Two hands turn the control shaft of a shear's gap adjuster through this hub. Its rear face is the datum and lands on a 38 mm boss.

- Shaft: 20 mm seat, ending 28 mm forward, with a 6 × 6 × 22 mm key standing 2.5 mm proud. An M5 screw in its end pulls on a 27 × 3 mm washer.
- Rods: two, opposite, 15 mm thick and 130 mm long, with plain shanks of 14.04 × 18 mm. Each carries a grip 24 mm thick and 50 mm long, with 100 N at its tip.
- Lock lever: its corner can stand 72 mm from the axis and 50 mm forward. The rods must pass it.
- Limits: 152 mm forward, 420 mm swept circle.
- Dial: fixed, 1.5 mm behind the datum, ticks from 33 mm radius. The hub needs an index line, 10° clockwise from the key seen from the front.

Oil and scale are normal. Quantity: 500 a year.

The rods' angle decides this part. Flat rods would strike the lever. Leaning 25° forward, they pass it by over 7 mm, and the grips reach 130 mm forward. At 35° the grips would break the 152 mm limit.

With the tips 187 mm from the axis, two hands give 2 × 100 N × 0.187 m = 37 N·m. On the key that is 3.7 kN over 16 × 2.5 mm, or 93 MPa, which suits C45. The hub is turned, and its keyway is broached right through.

The sockets are reamed to 14 mm for a 0.04 mm press fit, with 16 mm spot faces as square seats for the rods' shoulders. They run into the bore, so the reamer passes through. The rods' axes meet 33 mm forward, which keeps the shanks 3 mm clear of the shaft and 2 mm clear of the screw.

The base is 61 mm across and ends 2.5 mm short of the ticks. A 25 mm vee line on the cone is the index. The washer sits in a recess 28 mm across and 2 mm deep.

CAD program (CadQuery, mm):

```python
"""Hub."""

import cadquery as cq

EDGE = 0.5
KEY_W = 6
KEYWAY = 2.8
LINE_W = 1
LINE_DEPTH = 0.48
HUB_D, HUB_TOP_D = 61, 50
HUB_L = 55
ROD_LEAN = 25
RECESS_D = 28
RECESS_DEPTH = 2
INDEX_ANGLE = 80
INDEX_L = 25
ROD_Z, ROD_SEAT, SPOT_D = 33, 26, 16  # the rods' axes meet at ROD_Z; their seats lie ROD_SEAT further
SHANK_D = 14
SEAT_D = 20

floor = HUB_L - RECESS_DEPTH
lean = (HUB_D - HUB_TOP_D) / 2
bevel = cq.Vector(-lean, HUB_L, 0).normalized() * EDGE  # a chamfer's length along the sloping side

hub = (
    cq.Workplane("XZ")
    .polyline([
        (SEAT_D / 2, EDGE),
        (SEAT_D / 2 + EDGE, 0),
        (HUB_D / 2 - EDGE, 0),
        (HUB_D / 2 + bevel.x, bevel.y),
        (HUB_TOP_D / 2 - bevel.x, HUB_L - bevel.y),
        (HUB_TOP_D / 2 - EDGE, HUB_L),
        (RECESS_D / 2, HUB_L),
        (RECESS_D / 2, floor),
        (SEAT_D / 2, floor),
    ])
    .close()
    .revolve(360, (0, 0, 0), (0, 1, 0))
)

keyway = cq.Workplane("XY").rect(KEY_W, SEAT_D / 2 + KEYWAY, centered=(True, False)).extrude(HUB_L)

rod = (
    cq.Workplane("XY")
    .circle(SHANK_D / 2)
    .extrude(ROD_SEAT)
    .faces(">Z")
    .workplane()
    .circle(SPOT_D / 2)
    .extrude(SPOT_D)
    .rotate((0, 0, 0), (0, 1, 0), 90 - ROD_LEAN)
    .translate((0, 0, ROD_Z))
)

# the index line runs up the hub's sloping side
index_foot = cq.Plane(origin=(HUB_D / 2, 0, 0), xDir=(-lean, 0, HUB_L), normal=(-HUB_L, 0, -lean))
index_line = (
    cq.Workplane(index_foot)
    .slot2D(2 * INDEX_L + LINE_W, LINE_W)
    .extrude(LINE_DEPTH, taper=45)
    .rotate((0, 0, 0), (0, 0, 1), INDEX_ANGLE)
)

result = (
    hub.cut(keyway)
    .cut(rod)
    .cut(rod.rotate((0, 0, 0), (0, 0, 1), 180))
    .cut(index_line)
)
```
